A drawing toy has two arms on one vertical axis. This part carries the upper arm's motor and the top bearing of its hub. Datum: that axis, and z 0 in the middle plane of the arms; front at -y.

- Three posts, 5.6 mm across, end at z 12.5, at (±12, -29) and (0, 13). They take 2.2 mm screws from above.
- Geared stepper, shaft down: face at z 14.5, nose 9 mm across and 1.5 mm long on the axis. Its ears at (±17.5, -8) take 2.9 mm screws, which reach 6.9 mm below the face.
- Hub: a 9 mm journal up to z 12.4, drafted half a degree, above a shoulder at z 7.0. It must turn freely with a little end float. Its lower part turns on a 4.8 mm pilot, which stands on the lower arm's hub and ends at z 3.8.
- The arm sweeps below; its top slopes from z 7.0 at 10 mm from the axis to 4.7 at 19 mm.
- Sixteen wires rise from below at the front, up to 6.3 mm either side of the middle and from y -28.8 to -31.6. They need a gap in the part.
- If a child lifts the toy by an elbow, the hub sees 0.49 N m of tilting moment.
- 100,000 pieces a year.

The motor's shaft should carry torque only, so a bearing in the bridge, with the pilot below the hub, takes the arm's tilting moment. A collar reaches down from the plate to z 7.3, which leaves 0.3 mm of float over the hub's shoulder. Its bore has the same half-degree draft as the journal, with 0.1 mm of play along about 4.3 mm of overlap between the lead-ins.

The same bore runs on to the motor's face and centres the nose. Motor and hub therefore line up from one core pin, and no second fit adds its error.

I mould the piece in ABS as a 2 mm plate with a 2 mm rim below for stiffness. Short sockets fit over the three posts and locate it before the screws go in. The motor's bosses are 7.5 mm deep for the 6.9 mm of screw. They end at z 7.0, about 1.6 mm above the sweeping arm at their inner edge.

Between rim and bosses, the piece is solid wherever a gap would be under 1 mm wide, from the plate down to the rim's edge. Open gaps would be only 0.15 mm at each front socket, 0.25 mm at each motor boss and 0.5 mm at the rear socket, and steel that thin would soon break. With these filled, the mould's steel is at least 1.2 mm thick there. The ABS is up to 3.3 mm thick at the fillings and may sink slightly, out of sight.

The part in CadQuery (millimetres):

```python
"""Motor bridge. The brief's axis stands at (0, 25) here, and its z 0 at z 52.5."""

import math
import cadquery as cq

draft = 0.5
wall = 2
lead_in = 0.4
small_screw = dict(d=2.2, length=6.5, pilot=1.75, clear=2.4, boss=4.6)
motor_screw = dict(d=2.9, length=9.5, pilot=2.3, clear=3.2, boss=5.8)
seam_z = 52.5  # height of the arms' middle plane
post_d = 5.6
shoulder_y, arm_z = 25, seam_z
left_pose, right_pose = 8, 18  # degrees ahead of the x axis
can_offset = 8
ear_x = 17.5
nose_h = 1.5
motor_gap = 14.5  # arm plane to each motor's face
hub_gap = 0.6
hub_journal, hub_play, hub_float, thrust_d = 9, 0.1, 0.3, 11.8  # greased
root_t = 3.5
coil_pitch = 0.75
coil_turns = 7
spring_wire = 0.5
coil_low = -2.5
hook_ahead = 90
bridge_rim = 2
bridge_half = [(4, 42.3), (22, 21), (22, 12), (16.5, -8.3), (7.5, -8.3), (6, 3)]
bridge_posts = [(-12, -4), (12, -4), (0, 38)]
# Right half of what is solid between the rim and the front socket, the motor's boss and the rear socket; each outline ends within the rim
bridge_fills = [[(8.1, -7.6), (16, -7.6), (17.8, -1), (7.2, -1)], [(19, 14.8), (21.4, 14.8), (21.4, 19.2), (19, 19.2)], [(2, 38), (6.8, 38), (3.7, 41.6), (2, 41.6)]]
slope = math.tan(math.radians(draft))
upper_face = arm_z + motor_gap
motor_ears = [(x, shoulder_y - can_offset) for x in (-ear_x, ear_x)]
coil_angle = 360 * coil_turns + left_pose + right_pose + hook_ahead
coil_h = coil_pitch * coil_angle / 360
hub_face = coil_low + coil_h + spring_wire


def both_sides(half):
    return [*half, *((-x, y) for x, y in reversed(half))][::-1]


def cones(places, d, root, tip, lean=slope):
    """d across at the height tip, and growing toward the height root."""
    h = abs(tip - root)
    cone = cq.Solid.makeCone(d / 2 + h * lean, d / 2, h, cq.Vector(0, 0, root), cq.Vector(0, 0, tip - root))
    return cq.Workplane("XY").pushPoints(places).eachpoint(lambda loc: cone.moved(loc))


axis, under, collar_z = [(0, shoulder_y)], upper_face - wall, arm_z + hub_face + root_t + hub_float

# A plate with a rim below it
bridge = (
    cq.Workplane("XY", origin=(0, 0, under - bridge_rim))
    .polyline(both_sides(bridge_half))
    .close()
    .extrude(bridge_rim + wall)
    .edges("|Z")
    .fillet(2)
    .faces("<Z")
    .wires()
    .toPending()
    .offset2D(-1.3)
    .cutBlind(bridge_rim)
)

# Gaps under 1 wide are filled, as the mould's steel would break there
for fill in bridge_fills:
    bridge = bridge.union(
        cq.Workplane("XY", origin=(0, 0, under))
        .polyline(fill)
        .close()
        .extrude(-bridge_rim)
        .mirror("YZ", union=True)
    )

# Sockets for the posts, and their screws' holes
socket_d = post_d + 0.1
socket_mouth = under - bridge_rim
sockets = cq.Workplane("XY", origin=(0, 0, under)).pushPoints(bridge_posts).circle(socket_d / 2).extrude(-bridge_rim)
screw_holes = cq.Workplane("XY", origin=(0, 0, under)).pushPoints(bridge_posts).circle(small_screw["clear"] / 2).extrude(wall)
bridge = (
    bridge.union(cones(bridge_posts, post_d + 2.4, under, socket_mouth))
    .cut(sockets)
    .cut(cones(bridge_posts, socket_d - 0.2, socket_mouth, socket_mouth + lead_in, lean=1))
    .cut(screw_holes)
)

# The motor's screw bosses; their pilots are drafted, with the pilot's size 2 below the mouth
pilot_depth = 7.5
pilot_end = upper_face - pilot_depth
bridge = (
    bridge.union(cones(motor_ears, motor_screw["boss"], under, pilot_end))
    .cut(cones(motor_ears, motor_screw["pilot"] - 2 * slope * (pilot_depth - 2), upper_face, pilot_end))
    .cut(cones(motor_ears, motor_screw["pilot"] - 0.2, upper_face, upper_face - lead_in, lean=1))
)

# One bore is a hub's bearing and centres its motor's nose
bore_d = hub_journal + hub_play - 2 * (nose_h + hub_gap) * slope
bridge = (
    bridge.union(cones(axis, thrust_d, under, collar_z))
    .cut(cones(axis, bore_d, collar_z, upper_face))
    .cut(cones(axis, bore_d, collar_z, collar_z + lead_in, lean=1))
    .cut(cones(axis, bore_d - 0.2, upper_face, upper_face - lead_in, lean=1))
)

result = bridge
```
